Inside a robot's forearm, a steel tube shaft of 20 mm outside and 13 mm bore runs through a second tube with a 24 mm bore. The two turn independently and either way, the inner one at up to 5,900 rpm and the outer one at up to 5,000. In its bore the inner one carries a solid 8 mm steel shaft, on rings of that shaft's own. Its end bearings are 1.6 m apart, and over that length it would whirl. Design the piece that supports it at two places between, leaving spans of no more than 545 mm. It is fixed to the inner shaft before the shafts are nested, then slides about 1.0 m along the outer one's greased bore. It can't be reached afterwards. Two per machine makes 40 a year.

Unsupported over 1.6 m, and with the mass of the 8 mm shaft in it, this tube's first whirling speed is about 1,000 rpm, far below the 5,900 it must reach. With spans of 545 mm it rises to some 8,600 rpm, so two simple rings solve the problem.

A ball bearing won't fit in the 2 mm between the shafts, so I use a plain ring. It is turned from phosphor bronze, which runs on steel with grease and wears before the shaft does.

The outside is 23.7 mm, 0.3 mm less than the bore. The ring therefore slides in easily, and holds the shaft where it sags or starts to bow. Against a still outer shaft it rubs at about 7 m/s, and at up to 13.5 m/s when the two turn opposite ways at full speed. The weight of the tube and the shaft in it loads each ring with only some 10 N, but at 5,900 rpm that 1 kg, running up to 0.15 mm off centre in the play, can add 57 N. Over 23.7 x 20 mm the two make just 0.14 N/mm², and a move with both at full speed lasts under a second, which at a friction of 0.1 warms the ring by some 10 °C at most. The bore is 20.05 mm, which leaves a thin film for adhesive. A length of 20 mm gives the bond area and keeps the ring square, and broken outer edges help it slide in.

The part in FreeCAD (millimetres):

```python
"""Outer steady."""

import FreeCAD as App
import Part
from FreeCAD import Vector

SLIP = 0.05  # added to the shaft's diameter for the ring's bore
SHAFTS = {"a4": (30, 3), "a5": (20, 3.5)}  # across, wall
STEADY_PLAY = 0.3


def sleeve(outside, inside, length, edge=0.5):
    """A turned sleeve on z = 0, with broken outer edges."""
    ring = Part.makeCylinder(outside / 2, length)
    rims = [e for e in ring.Edges if isinstance(e.Curve, Part.Circle)]
    ring = ring.makeChamfer(edge, rims)
    bore = Part.makeCylinder(inside / 2, length + 2, Vector(0, 0, -1))
    return ring.cut(bore)


def steady(axis, round_it, length):
    """A ring that is bonded on one shaft, on the bench, and runs in the bore of the next, which is greased for life."""
    d, wall = SHAFTS[round_it]
    return sleeve(d - 2 * wall - STEADY_PLAY, SHAFTS[axis][0] + SLIP, length)


def make_outer_steady():
    return steady("a5", "a4", 20)


result = make_outer_steady()
Part.show(result)
```
